Three loose blades have to be carried round at 3,000 rpm under a robotic mower, on a 220 mm cutting circle. Each blade is 35 x 18 x 0.6 mm, weighs 2.5 g and swings on an M4 shoulder screw whose hole lies 8.4 mm from one end. With the blades' underside as zero, the screws' shoulders bear at 1.2 mm. The drive hub has a 14 mm spigot and a 40 mm flange that sits at 4.7 mm, with three M4 threads at 14.5 mm radius; it gives up to 0.28 N m. From a radius of 34 mm outward a fixed guard lies over disc and blades at 10 mm; nearer the hub there is room up to 13 mm, but only up to 12.3 mm between radii of 15 and 23 mm, where the heads of the guard's four screws hang down. Expect wet grass, stones and regular blade changes, and a yearly need of 20,000.

The blade's size and the cutting circle put the pivots at a radius of 83 mm. Each blade pulls outward with 0.0025 x 0.092 x 314² = 23 N.

I mould the disc in PA6-GF30, which is tough enough for stones. The plate is 3.5 mm thick, from 1.2 to 4.7 mm, which suits both shoulder screws and hub. Its underside is flat, so the blades can swing right round beneath it. The radius of 92 mm leaves 18 mm of each blade outside.

On top stand twelve ribs and a rim, 3 mm high, which stiffen the plate. The ribs start 2 mm outside the hub's flange. Bosses of 11 mm at the pivots have 5.6 mm holes for brass M4 inserts, because threads in plastic would wear with every blade change. They end at 8.7 mm, 1.3 mm under the guard.

The roots of ribs, rim and bosses have a radius of 0.5 mm, and so have the corners where the ribs run into rim and bosses. Left sharp, they would be notches from which a stone's blow starts cracks in the glass-filled nylon. Boss and rim stand 1.1 mm apart, so the two radii between them just fit. At the ribs' inner ends the radius stops 1.5 mm short of the hub's flange.

CAD program (CadQuery, mm):

```python
"""Disc."""

import math
import cadquery as cq

DRAFT = 1.0
WALL = 3.5
ROOT_R = 0.5  # at the roots of ribs, rim and bosses; two fit between boss and rim
INSERT_D = 5.6
DISC_R, BLADES, BLADE_PIVOT_R, DISC_Z, DISC_SCREW_R = 92, 3, 83, 1.2, 14.5
DISC_HUB = dict(spigot=14, flange=40, flange_t=6, boss=18, top=13, bore=8, key=2)


def lean(height, angle=DRAFT):
    return abs(height) * math.tan(math.radians(angle))


def make_disc():
    top = DISC_Z + WALL
    bore_r = DISC_HUB["spigot"] / 2 + 0.05
    rib_start, rib_end = DISC_HUB["flange"] / 2 + 2, DISC_R - 1
    boss_d = 11

    plate = (
        cq.Workplane("XZ")
        .polyline([(bore_r, DISC_Z), (DISC_R, DISC_Z), (DISC_R - 0.2, top + 3), (DISC_R - 2.2, top + 3), (DISC_R - 2.4, top), (bore_r, top)])
        .close()
        .revolve(360, (0, 0, 0), (0, 1, 0))
    )
    ribs = (
        cq.Workplane("XY", origin=(0, 0, top - 1))
        .polarArray((rib_start + rib_end) / 2, 0, 360, 4 * BLADES)
        .rect(rib_end - rib_start, 2)
        .extrude(4, taper=0.5)
    )
    boss = cq.Solid.makeCone(boss_d / 2, boss_d / 2 - lean(5), 5)
    bosses = (
        cq.Workplane("XY", origin=(0, 0, top - 1))
        .polarArray(BLADE_PIVOT_R, 0, 360, BLADES, rotate=False)
        .eachpoint(boss)
    )

    def is_root(edge):
        """The inside corners: on the plate, up the ribs' sides, and around the bosses on top of the ribs."""
        c = edge.Center()
        r = math.hypot(c.x, c.y)
        if abs(c.z - top) < 0.01:
            return r > bore_r
        if abs(c.z - (top + 1.5)) < 0.1:
            return r > rib_start + 5
        return abs(c.z - (top + 3)) < 0.01 and edge.geomType() == "CIRCLE" and edge.radius() < boss_d / 2

    disc = plate.union(ribs).union(bosses).edges().filter(is_root).fillet(ROOT_R)

    inserts = (
        cq.Workplane("XY", origin=(0, 0, DISC_Z))
        .polarArray(BLADE_PIVOT_R, 0, 360, BLADES)
        .circle(INSERT_D / 2)
        .extrude(WALL + 4)
    )
    screws = (
        cq.Workplane("XY", origin=(0, 0, DISC_Z))
        .polarArray(DISC_SCREW_R, 60, 360, 3)
        .circle(4.5 / 2)
        .extrude(WALL)
    )
    return disc.cut(inserts).cut(screws)


result = make_disc()
```
